We need the removable front cover of a hand pipette's grip; it frames the volume figures, traps their window and hides a calibration port. Heights are from the grip's underside, depths forward from its axis. The seat runs from 17 to 76 mm up, 21 mm wide at the bottom, 18 mm at 52 mm up and 19 mm at the top. The grip's face round it is crowned to 28 mm radius and bowed to 290 mm, furthest forward (19.6 mm) at 52 mm up. A ledge round the seat, 1.5 mm behind this face, carries the cover. The window, 13 × 28 × 0.5 mm, is centred 44.2 mm up with its face 15 mm forward; an 8 × 22.5 mm field must show. Slots pierce the wall at 17 to 18.7 mm (5.8 mm wide) and 73 to 76 mm (9 mm wide); the wall's inner edge there lies 13.1 and 14.1 mm forward. Users pry the cover out for each calibration and press it back; for this the seat's right edge, seen from the front, has a notch 68.5 to 71.5 mm up that reaches about 1 mm beyond it and behind the cover. Yearly need: 20,000.

The cover must come out often and go back without tools, so it holds itself by snap legs, one at each end, in the two slots. Polypropylene bends repeatedly without cracking and moulds in colour.

Each leg is 5 mm wide and 0.8 mm thick, and its barb overlaps the slot's edge by 0.38 mm. Over about 3.9 mm of free length that strains the leg 1.5 × 0.8 × 0.38 / 3.9², or 3%. To gain that length, the 1.5 mm panel is thinned to 1 mm round the legs. The barbs have 45° ramps, which draw the panel home and also let it be pried out.

The outline is 0.12 mm inside the seat, and the front follows the grip's crown and bow. Round the figures the opening flares outward, so they can be read at an angle. Its wall reaches back to 0.05 mm from the window and traps it. Everything draws front to back, so the mould needs no slides.

The part in CadQuery (millimetres):

```python
"""Display panel."""

from math import cos, radians, sin, tan
import cadquery as cq

DRAFT = 0.55
LEAN = tan(radians(DRAFT))
CROWN_R = 28
FRONT = 15.6
BOW_R, BOW_H, BOW_Y = 290, 52, 19.6
WALL = 1.2
WALL_H = 112
LEDGE = 0.4
LEDGE_H = 70.5
PANEL_H, PANEL_HALF, PANEL_WAIST, PANEL_T, RECESS_Y = (17, 76), (10.5, 9.5), (52, 9), 1.5, 15
OPENING_H = 44.2
OPENING = (8, 22.5)
BEVEL = (15, 30)
LEG_W = 5
LEG_T = 0.8
LEG_RELIEF = 0.5
BARB = 0.5


def wall_at(h):
    return WALL + (WALL_H - h) * LEAN + (LEDGE if h < LEDGE_H else 0)


def bow(inset=0):
    """All that lies behind the handle's front face."""
    r, centre, axis_y = CROWN_R - inset, CROWN_R - BOW_Y, BOW_R - BOW_Y
    crown = [(r * sin(radians(a)), centre - r * cos(radians(a))) for a in range(-60, 61, 15)]
    return (
        cq.Workplane("XY", origin=(0, 0, BOW_H))
        .spline(crown)
        .lineTo(r, 30)
        .lineTo(-r, 30)
        .close()
        .revolve(36, (0, axis_y), (1, axis_y))
        .rotate((0, axis_y, BOW_H), (1, axis_y, BOW_H), -18)
    )


def panel_outline(inset=0):
    (low, high), (foot, head) = PANEL_H, PANEL_HALF
    low, high, foot, head = low + inset, high - inset, foot - inset, head - inset
    waist_h, waist = PANEL_WAIST[0], PANEL_WAIST[1] - inset
    return (
        cq.Sketch()
        .segment((-foot, low), (foot, low))
        .arc((foot, low), (waist, waist_h), (head, high))
        .segment((head, high), (-head, high))
        .arc((-head, high), (-waist, waist_h), (-foot, low))
        .assemble()
        .vertices()
        .fillet(1)
    )


def funnel(grow, y):
    """A section of the sunk bevel round the opening, y in front of the axis."""
    f = (y - RECESS_Y - 0.5) / (BOW_Y - RECESS_Y - 1)
    width, height = (a + (b - a) * f + 2 * grow for a, b in zip(OPENING, BEVEL))
    section = cq.Sketch().rect(width, height).vertices().fillet(2 + 3 * f + grow)
    return section.moved(cq.Location(cq.Vector(0, OPENING_H, y)))


def funnel_wall(grow):
    return (
        cq.Workplane("XZ")
        .placeSketch(funnel(grow, RECESS_Y + 0.05), funnel(grow, BOW_Y + 0.5))
        .loft()
    )


def catch_y(h):
    """The inner edge of the handle's wall, where a leg's barb bears."""
    return FRONT - wall_at(h) - 0.1


behind = (
    cq.Workplane("XZ", origin=(0, -12, 0))
    .pushPoints([(0, h) for h in PANEL_H])  # reliefs that lengthen the legs
    .rect(LEG_W + 2, 4.2)
    .extrude(9)
    .intersect(bow(PANEL_T - LEG_RELIEF))
    .union(bow(PANEL_T))
    .cut(funnel_wall(1.6))
)

panel = (
    cq.Workplane("XZ", origin=(0, -12.5, 0))
    .placeSketch(panel_outline(0.12))
    .extrude(8.5)
    .cut(behind)
)

for h, way in zip(PANEL_H, (1, -1)):  # snap legs, whose 45 degree ramps draw the panel home and let it be pried out
    y, out = catch_y(h) + 0.12, h + way * 0.12
    leg = (
        cq.Workplane("YZ")
        .polyline([
            (-21, out),
            (-y, out),
            (BARB - y, out - way * BARB),
            (BARB + 0.2 - y, out - way * BARB),
            (1.7 - y, out + way * 0.1),
            (1.7 - y, out + way * (LEG_T - 0.1)),
            (-21, out + way * LEG_T),
        ])
        .close()
        .extrude(LEG_W / 2, both=True)
    )
    panel = panel.union(leg)

opening = cq.Workplane("XZ").placeSketch(funnel(0, RECESS_Y + 0.5)).extrude(-1)

result = panel.intersect(bow()).cut(funnel_wall(0)).cut(opening)
```
